Seven cables rise through the open middle of a slewing ring under a guided vehicle, and a turned collar guides them. This part holds the collar on the ring's top face. Measured from the ring's axis, the face has a 94 mm bore and four M5 threads on a 108 mm circle at 45°. It also has eight screw heads in 11 mm counterbores on a 114 mm circle, the first at 22.5°, and two grease nipples on that circle at 0° and 180°; all ten must stay reachable. The collar has a 57.9 mm spigot and a 70 mm rim, and a circlip below holds it. Only cable drag loads the part. Stay within 137 mm diameter; 400 a year, in a dry hall.

The part has to bridge a 94 mm hole, yet leave ten points on the ring open. A full disc would cover the screws and nipples, so I make a four-pointed star. Its tips, of 12 mm radius, sit on the M5 threads and reach 132 mm across. Between them the edge curves in at 56 mm radius to 38.5 mm from the axis. That clears each 11 mm counterbore by about 3 mm and leaves the nipples free.

Cable drag is small, so 3 mm DC01 sheet is enough; around the centre hole at least 9 mm of width remains. The piece is flat and laser cut in one pass, with no tool to pay for. The laser's spread is covered by 0.3 mm added to each screw hole, giving 5.8 mm, and by a 58.6 mm centre hole for the 57.9 mm spigot. The collar's rim covers that gap.

CAD program (CadQuery, mm):

```python
"""Star plate."""

import math
import cadquery as cq

LASER_PLAY = 0.3  # added to holes that the laser cuts
M5_CLEAR = 5.5  # clearance hole


def polar(r, angle):
    return (r * math.cos(math.radians(angle)), r * math.sin(math.radians(angle)))


def bolt_circle(d, count, start=0):
    return [polar(d / 2, start + k * 360 / count) for k in range(count)]


STAR_T = 3
STAR_PCD = 108
STAR_SCREWS = bolt_circle(STAR_PCD, 4, 45)
STAR_TIP_R = 12
STAR_WAIST_R = 56
STAR_WAIST_X = STAR_SCREWS[0][0] + math.sqrt((STAR_WAIST_R + STAR_TIP_R) ** 2 - STAR_SCREWS[0][1] ** 2)
GUIDE_SEAT_D = 58


def star_outline():
    """Four round tips, joined by hollow arcs."""
    tip = cq.Vector(*STAR_SCREWS[0])
    x, y, _ = (tip + (cq.Vector(STAR_WAIST_X, 0) - tip).normalized() * STAR_TIP_R).toTuple()
    r, angle = math.hypot(x, y), math.degrees(math.atan2(y, x))
    star = cq.Workplane("XY").moveTo(x, -y)
    for turn in (0, 90, 180, 270):
        star = star.threePointArc(polar(STAR_WAIST_X - STAR_WAIST_R, turn), polar(r, turn + angle))
        star = star.threePointArc(polar(STAR_PCD / 2 + STAR_TIP_R, turn + 45), polar(r, turn + 90 - angle))
    return star.close()


result = (
    star_outline()
    .extrude(STAR_T)
    .faces(">Z")
    .workplane(origin=(0, 0, 0))
    .hole(GUIDE_SEAT_D + 2 * LASER_PLAY)
    .pushPoints(STAR_SCREWS)
    .hole(M5_CLEAR + LASER_PLAY)
)
```
